Two of the wrist's axes are driven by belts, and each belt turns a strain wave reducer through a short shaft. Please design that shaft; 4,000 a year. Measure outward from the reducer's flange seat.

In order along it sit: a 15 × 28 × 7 bearing from −14 to −7; the reducer's wave generator from −4 to 1.5, bore 22 mm with a flat 10.3 from the axis; a 20 mm shaft seal at 2 to 6; a 17 × 26 × 5 bearing at 7 to 12; and a pulley with an 8 mm D-bore, flat 3.5 from the axis, which starts at 12 and is held by an M4 screw in the shaft's end. The belt runs at 20. Grease lies inside the seal, and the belt outside it must stay dry.

Torque peaks at 1.1 N m, the belt pulls about 80 N, and speed reaches 6,000 rpm.

Each neighbour should slide on from its own end without scraping another's seat. So the shaft is thickest at a 25 mm collar from −6 to −4 and steps down both ways: inward to 15, outward to 22, 20, 17 and 8. The wave generator passes freely over the seal track and presses on by 0.03 against the collar, with a milled flat to drive it.

The 17 mm seat ends at 11.8, 0.2 short of its bearing. The pulley therefore bears on the inner ring, and one M4 screw clamps both against the step at 7.

That step endangers the seal, whose lip must cross it: the 0.5 mm chamfer at 45° begins at 19 mm, where a 20 mm lip needs a gentle lead-in from about 18. The bearing needs the step's face, so the chamfer can't grow. So the seal goes on before this bearing, over a tapered fitting sleeve that sits on the 17 mm seat and rises to 20 mm outside. The sleeve is then drawn off, and the bearing follows.

Torque hardly matters: 1.1 N m twists the 8 mm end with under 20 MPa. Wear at the seal does, since it rubs at 6.3 m/s. C45 allows the track alone to be induction hardened. Track and seats are then ground in one holding, between centres, so they run true to each other. Without centres the shaft would have to be turned round in a chuck, as its seats lie on both sides of the collar. So its 15 mm end has a 60° centre hole 4 mm wide, with a 2 mm pilot, and the mouth of the M4 thread a 60° countersink 5 mm wide, which leaves 1 mm to the pulley's flat. The blank is a plain turned part, 33 mm long.

The model, in CadQuery:

```python
"""Input shaft."""

import math
import cadquery as cq

UP = 1
DOWN = -1
LEAD_IN = 0.5
SLIP = 0.04  # clearance of a spigot, off the shaft
PRESS = 0.06  # interference of a pressed seat, on the shaft
SEAT = 0.01  # bearing seat, over its nominal size; at 15 and 17 mm this lies in m5
PITCH = 0.7  # M4
SERVO_SHAFT, SERVO_SHAFT_L = 8, 19.5
WAVE_DEPTH = 14
BEARING_6803_BORE = 17
BEARING_6902_BORE = 15
SEAL_20_BORE = 20
START = 0.5 - WAVE_DEPTH
INPUT_SHAFT = [  # diameter, to z
    (BEARING_6902_BORE + SEAT, -7),
    (19, -6),
    (25, -4),
    (22 + PRESS / 2, 1.5),
    (SEAL_20_BORE, 7),
    (BEARING_6803_BORE + SEAT, 11.8),
    (SERVO_SHAFT - SLIP / 2, SERVO_SHAFT_L),
]  # the seal crosses the step at 7 on a fitting sleeve, before the 17 mm bearing goes on
INPUT_FLATS = [(10.3, -4, 1.5), (3.5, 11.8, SERVO_SHAFT_L)]  # from the axis, from z, to z
THREAD_D, THREAD_DEPTH = 4, 9
PILOT_D, PILOT_DEPTH = 2, 4
CENTRES = [(4, START, DOWN), (5, SERVO_SHAFT_L, UP)]  # cones of 60 degrees, between which track and seats are ground


def spun(points, at=0, out=UP):
    """A solid of revolution about z, from (radius, z) points; z is counted from at, along out."""
    return (
        cq.Workplane("XZ")
        .polyline([(r, at + out * z) for r, z in points])
        .close()
        .revolve(360, (0, 0), (0, 1))
    )


def stepped(start, steps, edge=LEAD_IN):
    """The (radius, z) points along steps, with a lead-in on each corner that stands out."""
    points = []
    radii = [0] + [d / 2 for d, _ in steps] + [0]
    levels = [start] + [z for _, z in steps]
    for before, r, after, z0, z1 in zip(radii, radii[1:], radii[2:], levels, levels[1:]):
        size = min(edge, (r - before) / 2)
        points += [(r - size, z0), (r, z0 + size)] if size > 0 else [(r, z0)]
        size = min(edge, (r - after) / 2)
        points += [(r, z1 - size), (r - size, z1)] if size > 0 else [(r, z1)]
    return points


shaft = spun([(0, START), *stepped(START, INPUT_SHAFT), (0, SERVO_SHAFT_L)])

for distance, start, end in INPUT_FLATS:
    shaft = shaft.cut(
        cq.Workplane("XY")
        .box(5, 40, end - start, centered=(False, True, False))
        .translate((distance, 0, start))
    )

# pulley thread
r, core = THREAD_D / 2, round(20 * (THREAD_D - PITCH)) / 20 / 2
floor = -(THREAD_DEPTH + 2.5 * PITCH)  # a blind thread's core hole runs on for two and a half pitches
shaft = shaft.cut(
    spun(
        [
            (0, 0.5),
            (r, 0.5),
            (r, -THREAD_DEPTH),
            (core, -THREAD_DEPTH),
            (core, floor),
            (0, floor - core * math.tan(math.radians(20))),
        ],
        SERVO_SHAFT_L,
        UP,
    )
)

# pilot hole
r = PILOT_D / 2
shaft = shaft.cut(
    spun(
        [(0, 0.5), (r, 0.5), (r, -PILOT_DEPTH), (0, -PILOT_DEPTH - r * math.tan(math.radians(20)))],
        START,
        DOWN,
    )
)

for d, at, out in CENTRES:
    r = d / 2
    shaft = shaft.cut(spun([(0, 0.5), (r, 0.5), (r, 0), (0, -r * math.tan(math.radians(60)))], at, out))

result = shaft
```
